Above a spot welding head, two threaded sleeves hold the springs that press the electrodes down. Design the block that holds the sleeves.

The datum is the midpoint between the spring axes, at the block's underside. The axes are 16.4 mm to either side. Each sleeve has a spigot 14.96 mm across and 11 mm long below a 17 mm shoulder, with a groove 3.2 mm wide and 13 mm across, centred 7 mm under the shoulder. The spring pulls its sleeve upward with up to 92 N. From below, a plunger foot 13 mm across must rise 3 mm above the underside before it stops against the spigot's end.

The block stands on the top edge of a plate, 62 mm wide, which begins 19 mm behind the axes and is 10 mm thick. That edge has M4 threads at 24 mm either side, in mid-thickness. Sensor leads come down between the springs and the plate. Make 60 a year.

The height follows from the stop: 11 mm of spigot plus 3 mm for the plunger's foot makes 14 mm. Both 15 mm bores run through and are bored in one set-up, which keeps them parallel.

The springs pull the sleeves out of the block, so the shoulders cannot hold them. Two M3 set screws per sleeve enter from the front at mid-height, 7 mm down, and bite in the groove. Each takes at most 46 N.

The block is 62 mm wide like the plate and 44 mm deep, ending flush with the plate's back. Both springs together lift with 183 N, 29 mm ahead of that rear edge, while the M4 screws are only 5 mm ahead of it. They see 183 x 29 / 5 = 1,060 N, or 530 N each, so 9.7 mm of metal stays under their sunk heads. A 9 mm hole passes the leads. Nothing else is fastened to the top, so it has no threads. It is milled from 6061 and anodised black.

CAD program (FreeCAD, mm):

```python
"""Spring block."""

import FreeCAD as App
import Part
from FreeCAD import Vector

BACK = Vector(0, 1, 0)
UP = Vector(0, 0, 1)
DOWN = Vector(0, 0, -1)
SIDES = (-1, 1)


def row(count, pitch):
    """Evenly spaced places about zero."""
    return [(k - (count - 1) / 2) * pitch for k in range(count)]


CLEAR = {2: 2.4, 3: 3.4, 4: 4.5, 5: 5.5}
COUNTERBORE = {3: 6.1, 4: 7.8, 5: 9.5}
LEAD_IN = 0.5
HEAD_W = 62
HEAD_Y = 203
HEAD_T = 10
TWIN = 16.4  # each electrode slide from the middle
MINI_H = 13
INSULATOR_T = 12
INSULATOR_Y = HEAD_Y - MINI_H - INSULATOR_T
KNOB_Y = INSULATOR_Y + INSULATOR_T / 2
SPRING_BLOCK_H, SPRING_BLOCK_FRONT, SPRING_BLOCK_HOLES = 14, 15, row(2, 48)
SLEEVE_SPIGOT = 15
SLEEVE_SCREWS = row(2, 9.5)


def drill(mouths, way, d, depth):
    return [Part.makeCylinder(d / 2, depth, p, way) for p in mouths]


def countersink(mouths, way, d, mouth_d):
    return [Part.makeCone(mouth_d / 2, d / 2, (mouth_d - d) / 2, p, way) for p in mouths]


def seat(mouths, way, d, depth):
    """A fitting bore with its lead-in."""
    return drill(mouths, way, d, depth) + countersink(mouths, way, d, d + 2 * LEAD_IN)


def counterbore(mouths, way, m, thickness, grip):
    """A hole for a sunk cap screw that leaves grip under the head."""
    return drill(mouths, way, CLEAR[m], thickness) + drill(mouths, way, COUNTERBORE[m], thickness - grip)


def make_spring_block():
    """Origin: underside, between the sleeves."""
    bores = [Vector(s * TWIN, 0, SPRING_BLOCK_H) for s in SIDES]
    taps = [Vector(s * TWIN + x, -SPRING_BLOCK_FRONT, SPRING_BLOCK_H / 2) for s in SIDES for x in SLEEVE_SCREWS]
    screws = [Vector(x, HEAD_Y + HEAD_T / 2 - KNOB_Y, SPRING_BLOCK_H) for x in SPRING_BLOCK_HOLES]

    block = Part.makeBox(
        HEAD_W,
        SPRING_BLOCK_FRONT + HEAD_Y + HEAD_T - KNOB_Y,
        SPRING_BLOCK_H,
        Vector(-HEAD_W / 2, -SPRING_BLOCK_FRONT, 0),
    )
    cuts = seat(bores, DOWN, SLEEVE_SPIGOT, SPRING_BLOCK_H)
    cuts += drill(taps, BACK, 3, SPRING_BLOCK_FRONT)
    cuts += counterbore(screws, DOWN, 4, SPRING_BLOCK_H, 9.7)
    cuts += drill([Vector(0, 12, 0)], UP, 9, SPRING_BLOCK_H)  # for the trigger switches' leads
    for tool in cuts:
        block = block.cut(tool)
    return block.removeSplitter()


result = make_spring_block()
Part.show(result)
```
